Please design the front skin of a generator controller. It shows the markings, seals the face to IP54 and passes key presses from gloved fingers at 5 N or less, from -20 to 55 °C.

It lies in a recess 63 mm square, corners R0.6, 1.2 mm deep. Take the recess centre and floor as datum. Four switch stems, 3.4 mm in diameter, end 0.4 mm above the floor at (-18, -19.5), (0, -19.5), (18, -19.5) and (20.4, 17.4). The last is the page key and should feel different from the rest. Each switch trips at 1.3 N after 0.25 mm. The floor is relieved over a 16 mm circle round each stem.

LED digits, 36.6 x 14 mm, shine through at (-5.5, 18), and lamps light the icons and keys from behind. Quantity: 20,000 a year.

Any gap round a key is a leak, so this is one unbroken PET film, 0.26 mm thick with its print and adhesive. Window, icons and key symbols are printed on the back, where fingers cannot wear them off.

The film is 62.6 mm square and has 0.2 mm of play all round in the recess.

The keys are raised 0.4 mm, which brings their undersides level with the stems: no rattle, and no preload on the switches. The round ones are 10.5 mm at the foot and 8.5 mm on top. The page key is a 9.5 mm square, so a finger can tell it apart. Their tops stay 0.54 mm below the recess's rim. Round each round key 2.75 mm of film is free to bend.

The keys are embossed hot over a plate, and the same stroke trims the outline. The slopes run 1 mm for 0.4 mm of rise, so the film stretches by only about 8% there.

The model, in CadQuery:

```python
"""Overlay. One unbroken film; window, symbols and keys are areas of the print on its back."""

import cadquery as cq

BEZEL = 77
RECESS_R = 0.6
OVERLAY, EMBOSS = 62.6, 0.4
FILM = 0.26
KEY_D, KEY_TOP_D, KEY_PITCH, KEY_Y = 10.5, 8.5, 18, -19.5
PAGE_KEY, PAGE_KEY_R, PAGE_AT = 9.5, 2, (20.4, 17.4)
KEYS = {"manual": (-KEY_PITCH, KEY_Y), "auto": (0, KEY_Y), "stop": (KEY_PITCH, KEY_Y), "page": PAGE_AT}
ROUND_KEYS = list(KEYS.values())[:3]


def overlay_relief(size, depth):
    """A block whose top is the face with its four raised keys."""
    block = cq.Workplane("XY").rect(size, size).extrude(-depth).edges("|Z").fillet(RECESS_R)

    cone = cq.Solid.makeCone(KEY_D / 2, KEY_TOP_D / 2, EMBOSS)
    round_keys = cq.Workplane("XY").pushPoints(ROUND_KEYS).eachpoint(lambda loc: cone.moved(loc))

    less = KEY_D - KEY_TOP_D
    foot = cq.Sketch().rect(PAGE_KEY, PAGE_KEY).vertices().fillet(PAGE_KEY_R)
    top = cq.Sketch().rect(PAGE_KEY - less, PAGE_KEY - less).vertices().fillet(PAGE_KEY_R - less / 2)
    page_key = (
        cq.Workplane("XY")
        .placeSketch(foot, top.moved(cq.Location(cq.Vector(0, 0, EMBOSS))))
        .loft(ruled=True)
        .translate((*PAGE_AT, 0))
    )
    return block.union(round_keys).union(page_key)


overlay = overlay_relief(OVERLAY, FILM).translate((0, 0, FILM)).cut(overlay_relief(BEZEL, FILM))

result = overlay
```
